- Job: hold the two side frames of a drone's welded aluminium cage apart at the nose, and back up the lower edge of the nose's mesh wall.
- Datum: the centre plane, at the height of the front cross beam's axis.
- It meets two upright 25 mm tubes. At 115 mm below the datum, 3 mm above the mesh's lower edge, their axes are 147 mm to either side. They spread downward by 2 degrees each.
- Those uprights are straight only down to 129 mm below the datum, where a bend begins.
- The mesh lies on the front of the uprights, 12.5 mm ahead of their axes. This part must touch it without standing proud.
- The nose is lifted by it: 300 N at the middle.
- It is welded in and closed at both ends.
- Quantity: two a year.

A round tube of the uprights' own 25 mm, set on their axes, comes flush with their fronts by itself, so the mesh lies flat on all three. It also ends 127.5 mm below the datum, just above the bend, and both joints are therefore cut to straight tube.

Lifting is the worst load. 300 N at the middle of a 294 mm span gives 22 N m, and a 1.5 mm wall (614 mm3) sees 36 MPa. That is low even beside a weld.

I saw it from 6061-T6 tube to about 282 mm and notch both ends with a 25 mm hole saw. The notches are tilted by 2 degrees in opposite senses, to follow the spread of the uprights. One 3 mm vent, 60 mm from an end node, lets hot air escape during the last weld. The bar is welded in with its vent toward the tail. In front, the vent would lie 113.5 to 116.5 mm below the datum, and the mesh, which reaches down to 118 mm, would cover it.

CAD program (CadQuery, mm):

```python
"""Front chin bar, along X from its node on the right upright's axis; Y points up and Z toward the nose."""

import math
import cadquery as cq

TUBE_D = 25
BRACE_WALL = 1.5
SIDE_Y = 143
LEAN = 2
CHIN_BAR = -115
VENT_D, VENT_AT = 3, 60  # lets the air out while a tube is welded shut
EAR_LAND, NOTCH_REACH = 1.8, 45  # of the fish mouths


def ear(host_d, d):
    """How far short of its node a tube is sawn, so that the ears of its fish mouth keep a land."""
    half = math.radians(90 - LEAN) / 2
    return round(math.sqrt((host_d / 2) ** 2 - (d / 2 - EAR_LAND) ** 2) * math.tan(half), 1)


def fish_mouth(node, lean):
    """What the hole saw takes: the host's own diameter, along its axis."""
    return (
        cq.Workplane("XZ", origin=(node, 0, 0))
        .circle(TUBE_D / 2)
        .extrude(NOTCH_REACH, both=True)
        .rotate((node, 0, 0), (node, 0, 1), lean)
    )


length = 2 * (SIDE_Y - CHIN_BAR * math.sin(math.radians(LEAN)))  # from node to node
start = ear(TUBE_D, TUBE_D)
end = length - start

tube = (
    cq.Workplane("YZ", origin=(start, 0, 0))
    .circle(TUBE_D / 2)
    .circle(TUBE_D / 2 - BRACE_WALL)
    .extrude(end - start)
    .cut(fish_mouth(0, -LEAN))
    .cut(fish_mouth(length, LEAN))
)

# toward the tail: the mesh covers the front
vent = cq.Workplane("XY", origin=(VENT_AT, 0, 0)).circle(VENT_D / 2).extrude(-TUBE_D)

result = tube.cut(vent)
```
